Inside a 12 kV switchgear tank filled with dry air, this part carries one phase from a pair of swinging blades down to the cable's conductor, at 630 A, 20 kA for 3 s and a 50 kA peak, which pushes it away from the next phase, 160 mm behind, with 3.1 kN/m. Its datum is the blades' pivot: there an insulating shaft, 27.1 mm over its corners, turns through 106° in the part, while two blades with round ends of 50 mm rub on its faces, 10 mm apart, and a notched brace holds the pack sideways. The conductor's end lies 52 mm to the right and 200 mm below, parallel to the pivot, with a 19.9 mm spigot 10 mm long behind a 28 mm shoulder, and must be joined for life; 1,200 are needed a year.

Pivot and conductor lie in one plane, so a flat, straight bar joins them. It is laser cut from 10 mm copper, the thickness that the blades grip.

The bar is 30 mm wide: 630 / 300 = 2.1 A/mm². At 20 kA, 67² x 3 / 150 gives a rise of 90 K in 3 s.

The upper eye is 56 mm across, a little more than the blades' ends, so they rub on full copper. Its 30 mm hole clears the turning shaft by about 1.4 mm.

The lower eye is 38 mm with a 20 mm hole. The laser cuts this hole 0.5 mm small and it is then reamed, because the spigot has only 0.1 mm of play in it, less than a laser holds through 10 mm copper. The spigot fills its whole thickness and is brazed in, over π x 20 x 10 = 630 mm², so no screw can work loose in the sealed tank.

The 50 kA peak bends the bar across its thin side. Held at both ends, 207 mm apart, it sees 3.1 x 207² / 8 / 500 = 33 MPa.

CAD program (CadQuery, mm):

```python
"""Front riser. From the blades' pivot down to its conductor, all in its phase's plane. Phase 1 gives the middle phase's riser; the rear phase's needs a knee, which this program doesn't make."""

import math
import cadquery as cq

BAR_W = 30
BAR_T = 10
PIVOT = (68, 790)
BUSHING_U, BUSHING_Z = (120, 0, -120), 590
RISER_SPIGOT = 20

phase = 0

end = (BUSHING_U[phase] - PIVOT[0], BUSHING_Z - PIVOT[1])
length = math.hypot(*end)


def disc(d, z=0):
    return cq.Workplane("XZ").center(0, z).circle(d / 2).extrude(BAR_T / 2, both=True)


# The riser is made hanging straight down from the pivot, then swung to its bushing.
riser = (
    cq.Workplane("XZ")
    .center(0, -length / 2)
    .rect(BAR_W, length)
    .extrude(BAR_T / 2, both=True)
    .union(disc(56))
    .union(disc(38, -length))
)

# Inside corners, where the bar runs into its two eyes
riser = (
    riser.edges("|Y")
    .edges(cq.selectors.BoxSelector((-BAR_W, -BAR_T, 1 - length), (BAR_W, BAR_T, -1)))
    .fillet(15)
)

riser = riser.cut(disc(30)).cut(disc(RISER_SPIGOT, -length))

result = riser.rotate((0, 0, 0), (0, 1, 0), math.degrees(math.atan2(-end[0], -end[1])))
```
